- Carries the shaft that brings drive into a robot's wrist, and is the wrist's journal on that side.
- Datum: the flange seat in the wrist housing; z outward.
- Housing: Ø54 bore inward; recess Ø76.6, 7 mm deep; four M4 threads on Ø65 at 45°.
- Support bearing 40 × 52 × 7 at z 11 to 18. Its outer ring sits in the forearm and may float 0.5 mm.
- Shaft Ø12 in two bearings 12 × 24 × 6, at z −14 to −8 and 14 to 20.
- Shaft seal 12 × 22 × 7 between them.
- Belt pull 250 N at z 41; gear force 100 N at z −31.
- Grease inside the housing must not reach the belt.
- 300 a year.

Everything here shares one axis, so it is a single turned piece in 6061-T6, anodised.

The belt pulls outside both bearings. The outer one carries 250 × (41 + 11)/(17 + 11) = 460 N from it, which is why it sits at the very end, inside the wrist's own journal. There the wall between the two bearings is 8 mm.

The journal is 40.01 mm, a light press for the inner ring. The ring stops on a Ø43 shoulder that is 0.5 mm long. Behind that the body is Ø48, so the floating outer ring touches nothing that turns with the wrist.

Grease is stopped twice: by the shaft seal against a Ø20 step, and by an O-ring in a groove 1.5 mm deep on the Ø54 pilot.

The flange is 7 mm thick and fills the recess. Its screw heads are sunk 4 mm, so they end flush with the housing's side.

CAD program (build123d, mm):

```python
"""Cartridge."""

import math
from collections import namedtuple
from build123d import *

FRONT = (1, 0, 0)
LEFT = (0, 1, 0)
RIGHT = (0, -1, 0)
ON = (Align.CENTER, Align.CENTER, Align.MIN)


def at(x, y, z, way):
    """A place on a face that looks toward `way`."""
    return Location(Plane((x, y, z), x_dir=LEFT if way[0] else FRONT, z_dir=way))


def lift(place, height):
    return place * Pos(0, 0, height)


def flip(place):
    return place * Rot(180, 0, 0)


def polar(radius, degrees):
    return radius * math.cos(math.radians(degrees)), radius * math.sin(math.radians(degrees))


def ring(place, circle, count, start=0):
    return [place * Pos(*polar(circle / 2, start + 360 * k / count)) for k in range(count)]


Thread = namedtuple("Thread", "pitch clear head key")
METRIC = {3: Thread(0.5, 3.4, 5.5, 2.5), 4: Thread(0.7, 4.5, 7, 3), 5: Thread(0.8, 5.5, 8.5, 4), 6: Thread(1, 6.6, 10, 5),
          8: Thread(1.25, 9, 13, 6), 10: Thread(1.5, 11, 16, 8)}
STOCK = 3  # on the machined faces of castings
PLAY = 0.04  # comes off a pilot
BEARING_FIT = 0.01
LEAD = 0.5  # lead-in chamfer
DRILL_POINT = 140
REAM_STOCK = 0.15
Facing = namedtuple("Facing", "title place length width over", defaults=(STOCK + 1,))  # a face milled flat
Seat = namedtuple("Seat", "title place d depth cored over", defaults=(0, STOCK + 1))  # a round seat or spot face
Spigot = namedtuple("Spigot", "title place d depth outer")  # a round register left standing
Window = namedtuple("Window", "title place length width radius depth band", defaults=(0,))  # band: metal stands only so far in from its edge
Drilled = namedtuple("Drilled", "title places d depth countersink", defaults=(0,))  # countersink: its diameter, at 90 degrees
Tapped = namedtuple("Tapped", "title places m depth countersink", defaults=(0,))
Reamed = namedtuple("Reamed", "title places d depth")


class Bolts(namedtuple("Bolts", "name places m grip length")):
    """A set of socket cap screws. The places lie on the joint face and look toward the heads."""

    @property
    def heads(self):
        return [lift(p, self.grip) for p in self.places]

    def tapped(self, through=0):
        return Tapped(self.name + "s", self.places, self.m, through or math.ceil(self.length - self.grip + 2 * METRIC[self.m].pitch))

    def drilled(self):
        """The clearance holes, drilled from the joint face."""
        return Drilled(self.name + "s", [flip(p) for p in self.places], METRIC[self.m].clear, self.grip + 1)

    def drilled_from_heads(self):
        return Drilled(self.name + "s", self.heads, METRIC[self.m].clear, self.grip + 1)

    def sunk(self, depth):
        return [Seat(self.name + " counterbore", lift(p, depth), METRIC[self.m].head + 1.5, depth, 0, 0) for p in self.heads]

    def seen_from(self, place):
        """The same screws in the coordinates of a piece that stands at `place`."""
        return self._replace(places=[place.inverse() * p for p in self.places])


def section(*corners):
    """Half the section of a round piece, from corners (diameter, z) or (diameter, z, chamfer)."""
    with BuildSketch(Plane.XZ) as half:
        Polygon(*chamfered([(c[0] / 2, *c[1:]) for c in corners]), align=None)
    return half.sketch


def chamfered(corners):
    points = []
    for k, corner in enumerate(corners):
        if len(corner) == 2:
            points.append(corner)
            continue
        for other in (corners[k - 1], corners[(k + 1) % len(corners)]):
            share = corner[2] / math.dist(corner[:2], other[:2])
            points.append((corner[0] + (other[0] - corner[0]) * share, corner[1] + (other[1] - corner[1]) * share))
    return points


def removed_by(feature):
    """The metal that one machined feature takes away."""
    with BuildPart(mode=Mode.PRIVATE) as metal:
        match feature:
            case Facing(_, _, length, width, over):
                Box(length, width, over, align=ON)
            case Window(_, _, length, width, radius, depth):
                with BuildSketch(Plane.XY.offset(1)):
                    RectangleRounded(length, width, radius)
                extrude(amount=-depth - 1)
            case Seat(_, _, d, depth, _, over):
                mouth = [(d + 2 * LEAD, over), (d + 2 * LEAD, 0), (d, -LEAD)] if depth > 1 and d > 20 else [(d, over)]
                revolve(section((0, -depth), (0, over), *mouth, (d, -depth)), Axis.Z)
            case Spigot(_, _, d, depth, outer):
                revolve(section((d, -depth), (outer, -depth), (outer, STOCK + 1), (d - 2 * LEAD, STOCK + 1), (d - 2 * LEAD, 0), (d, -LEAD)), Axis.Z)
            case Drilled(_, _, d, depth):
                revolve(section((0, 0), (d, 0), (d, -depth), (0, -depth - point_of(d))), Axis.Z)
            case Tapped(_, _, m, depth):
                core, deep = drilled_for(feature)
                revolve(section((0, 0), (m, 0), (m, -depth), (core, -depth), (core, -deep), (0, -deep - point_of(core))), Axis.Z)
            case Reamed(_, _, d, depth):
                core, deep = drilled_for(feature)
                revolve(section((0, 0), (d, 0), (d, -depth), (core, -depth), (core, -deep), (0, -deep - point_of(core))), Axis.Z)
        if mouth_d := getattr(feature, "countersink", 0):
            revolve(section((0, 0), (mouth_d, 0), (0, -mouth_d / 2)), Axis.Z)
    return [metal.part.moved(p) for p in getattr(feature, "places", None) or [feature.place]]


def point_of(d):
    return d / 2 / math.tan(math.radians(DRILL_POINT / 2))


def tap_drill(m):
    return round(m - METRIC[m].pitch + 0.01, 1)


def drilled_for(hole):
    """The diameter and depth to which a hole is drilled."""
    if isinstance(hole, Tapped):
        return tap_drill(hole.m), hole.depth + 2 * METRIC[hole.m].pitch
    if isinstance(hole, Reamed):
        return round(hole.d - REAM_STOCK + 0.01, 1) if hole.d < 13 else hole.d - 0.5, hole.depth + 1
    return hole.d, hole.depth


def machine(features):
    """Cuts the features from the part being built."""
    if features:
        add([metal for feature in features for metal in removed_by(feature)], mode=Mode.SUBTRACT)


FACE_RING_DEEP = 1.5
CARTRIDGE_D, CARTRIDGE_FLANGE, CARTRIDGE_Y = 54, 76, -52
CARTRIDGE_AT = at(0, CARTRIDGE_Y, 0, RIGHT)
CARTRIDGE_BOLTS = Bolts("Cartridge screw", ring(CARTRIDGE_AT, 65, 4, 45), 4, 3, 10)
SUPPORT_BEARING, SHAFT_BEARING = (40, 52, 7), (12, 24, 6)  # 6808 and 6901
SUPPORT_Z = 11
SHAFT_SEAL, SHAFT_SEAL_Z = (22, 7), -7
CARTRIDGE_GROOVE = (CARTRIDGE_D - 2 * FACE_RING_DEEP, -6, 2.65)  # root, start and width
Round = namedtuple("Round", "outside inside")
SEAL_BACK = SHAFT_SEAL_Z + SHAFT_SEAL[1]
FLOAT = 0.5  # of the support bearing's outer ring, each way: the wrist is located at its other side
CARTRIDGE = Round([(CARTRIDGE_D - PLAY, -14, LEAD), (CARTRIDGE_D - PLAY, 0), (CARTRIDGE_FLANGE, 0), (CARTRIDGE_FLANGE, 7),
                   (SUPPORT_BEARING[1] - 4, 7), (SUPPORT_BEARING[1] - 4, SUPPORT_Z - FLOAT), (SUPPORT_BEARING[0] + 3, SUPPORT_Z - FLOAT),
                   (SUPPORT_BEARING[0] + 3, SUPPORT_Z), (SUPPORT_BEARING[0] + BEARING_FIT, SUPPORT_Z), (SUPPORT_BEARING[0] + BEARING_FIT, 20, LEAD)],
                  [(SHAFT_BEARING[1], -14, LEAD), (SHAFT_BEARING[1], -8), (SHAFT_SEAL[0], -8, 0.3), (SHAFT_SEAL[0], SEAL_BACK),
                   (SHAFT_SEAL[0] - 2, SEAL_BACK), (SHAFT_SEAL[0] - 2, 14), (SHAFT_BEARING[1], 14), (SHAFT_BEARING[1], 20, LEAD)])


def revolved(piece):
    revolve(section(*piece.outside, *piece.inside[::-1]), Axis.Z)


CARTRIDGE_WORK = [*CARTRIDGE_BOLTS.seen_from(CARTRIDGE_AT).sunk(4), CARTRIDGE_BOLTS.seen_from(CARTRIDGE_AT).drilled_from_heads()]

root, start, wide = CARTRIDGE_GROOVE
with BuildPart() as cartridge:
    revolved(CARTRIDGE)
    revolve(section((root, start), (CARTRIDGE_D, start), (CARTRIDGE_D, start + wide), (root, start + wide)), Axis.Z, mode=Mode.SUBTRACT)
    machine(CARTRIDGE_WORK)

result = cartridge.part
```
